The hollow lower arm of a robot has two equal windows in one face. Each needs a closure, which also carries the cable bundle that runs up the arm. At 300 robots a year that makes 600.

From the window's centre, across and along the arm:

- Window: 46 × 92 mm with round ends, in a flat pad of 84 × 132 mm with 20 mm corners.
- Four M5 threads in the pad at (±31, ±44), tapped right through into the hollow arm. A flat rubber gasket lies under the closure.
- The bundle is 26 mm thick and runs along the arm's middle line. A P-clip 12 mm wide holds it, centred 46 mm from the window's centre. The clip's M5 screw stands 21 mm to the side of the bundle.
- On both closures the clip must sit at the end nearer the other window.
- Splashing water and grinding dust must stay out of the arm.

A flat cover with a few holes is quickest to cut by laser from mild steel sheet, then tap and paint. It measures 80 × 128 mm with 18 mm corners, so it stays 2 mm inside the pad's edge.

The thickness is 5 mm because the clip's screw threads straight into the plate: that gives six turns of M5, without a nut inside the arm. Four 5.5 mm holes take the fixing screws. Water could creep under their heads and along their threads into the arm, so they go in with medium thread locker, which seals them.

The tapped hole lies at (21, −46). That is outside the window and over the gasket, so water that creeps along the thread meets rubber and not the hollow arm. It is 10 mm from the nearest fixing screw, which leaves room for the head and the clip's washer.

The fixing holes are symmetrical. The same lid turned by half a turn fits the other window, with its clip at the end nearer the first.

The part in CadQuery (millimetres):

```python
"""Arm lid."""

import cadquery as cq

CLEAR = {3: 3.4, 4: 4.5, 5: 5.5, 6: 6.6, 8: 9, 10: 11, 12: 13.5}
PLATE = 5  # thickness of the lid
CLIP_REACH = 21


def corners(x, y):
    return [(x, y), (-x, y), (-x, -y), (x, -y)]


LID_BOLTS = corners(31, 44)
LID_PLATE, LID_CLIP_BOLT = (80, 128, 18), (CLIP_REACH, -46)
M = 5

width, height, radius = LID_PLATE

lid = (
    cq.Workplane("XY")
    .rect(width, height)
    .extrude(PLATE)
    .edges("|Z")
    .fillet(radius)
    .faces(">Z")
    .workplane(origin=(0, 0, PLATE))
    .pushPoints(LID_BOLTS)
    .hole(CLEAR[M])
    .faces(">Z")
    .workplane(origin=(0, 0, PLATE))
    .pushPoints([LID_CLIP_BOLT])
    .hole(M)
)

result = lid
```
